An infrared camera in the top of a restaurant robot looks up at stickers on the ceiling, and its opening needs a cover that infrared light passes through but guests can't see into. The opening is 34 mm across, at the top of a gently domed roof that falls 3 mm within a radius of 60 mm. The roof is made of two half shells that meet across the middle of the opening. Four M3 threads wait below, on a 38 mm square round the centre, and the cover's screws must hold both shells down as well. The camera's lens hood, 16 mm across, ends 0.3 mm below the roof's top, with eight small lamps round it. Staff wipe the roof and lean a hand on it. Total height matters, so keep it within 5 mm above the roof. One per robot, 2,000 a year.

Black polycarbonate that is clear to infrared does both optical jobs, and it is tough enough for a hand. A plain disc would rock on the dome, so I mould the pane with an underside that follows the roof.

It is 72 mm across. That laps the roof by 19 mm all round the opening and covers the joint between the shells there, so wiping water has a long way to go. The top is flat and stands 2 mm above the roof's highest point. With the hood ending 0.3 mm under it, little lamp light can creep across into the lens.

The four screws pass through pane and shells into the threads below, so one set of screws clamps everything. Their heads sit in recesses 6.5 mm across and 1 mm deep, and stand out by about 0.65 mm. The whole stack stays under 3 mm.

The part in build123d (millimetres):

```python
"""Crown pane. An infrared-clear pane over the ceiling camera. Its screws clamp both half shells of the roof to the threads below.

z = 0 is the floor that the robot stands on, and the roof's highest point is at z = 1200.
"""

from functools import cache
from math import radians, tan
from build123d import *

WALL = 3
DRAFT = 1
FINE_DRAFT = 0.6
CLEAR = {2: 2.4, 2.9: 3.4, 3: 3.4, 3.5: 4, 4: 4.5, 5: 5.5, 6: 6.6, 8: 9}
EGG = [(150, 462), (167, 476), (193, 505), (210, 530), (226, 568), (237, 615), (246, 700), (250, 830), (246, 950), (241, 1005), (234, 1050),
       (223, 1100), (214, 1127), (200, 1150), (178, 1170), (150, 1182), (115, 1190), (60, 1197), (6, 1200)]
HEIGHT = 1200
PANE_D = 72
PANE_T = 2
PANE_RECESS = (6.5, 1)
CROWN_SCREWS = [(x, y) for y in (-19, 19) for x in (-19, 19)]
UP = (0, 0, 1)


def level(x=0, y=0, z=0):
    return Plane((x, y, z), (1, 0, 0), UP)


def slope(length, angle):
    return length * tan(radians(angle))


def peg(plane, d, start, end, angle=-FINE_DRAFT):
    """A round peg that is d across on the plane and widens by the angle along its normal."""
    return Solid.make_cone(d / 2 + slope(start, angle), d / 2 + slope(end, angle), end - start, plane.offset(start))


def meridian(points, inset=0):
    """A smooth line ahead of the axis through (reach, height) points, moved toward the axis by inset."""
    line = Edge.make_spline([Vector(0, -reach, z) for reach, z in points])
    steps = [k / (3 * len(points)) for k in range(3 * len(points) + 1)]
    return Edge.make_spline([line @ t + (line % t).cross(Vector(1, 0, 0)) * inset for t in steps])


def turned(line):
    with BuildPart() as body:
        foot, head = Vector(0, 0, (line @ 0).Z), Vector(0, 0, (line @ 1).Z)
        revolve(Face(Wire([*line.edges(), *Wire.make_polygon([line @ 1, head, foot, line @ 0], close=False).edges()])).rotate(Axis.Z, 180), Axis.Z)
    return body.part


@cache
def egg(inset=0):
    return turned(meridian(EGG, inset))


with BuildPart() as pane:
    add(peg(level(z=HEIGHT + PANE_T), PANE_D, -2 * WALL, 0, -DRAFT))
    add(egg(), mode=Mode.SUBTRACT)
    with Locations(*[(x, y, HEIGHT + PANE_T) for x, y in CROWN_SCREWS]):
        CounterBoreHole(CLEAR[3] / 2, PANE_RECESS[0] / 2, PANE_RECESS[1])

result = pane.part
```
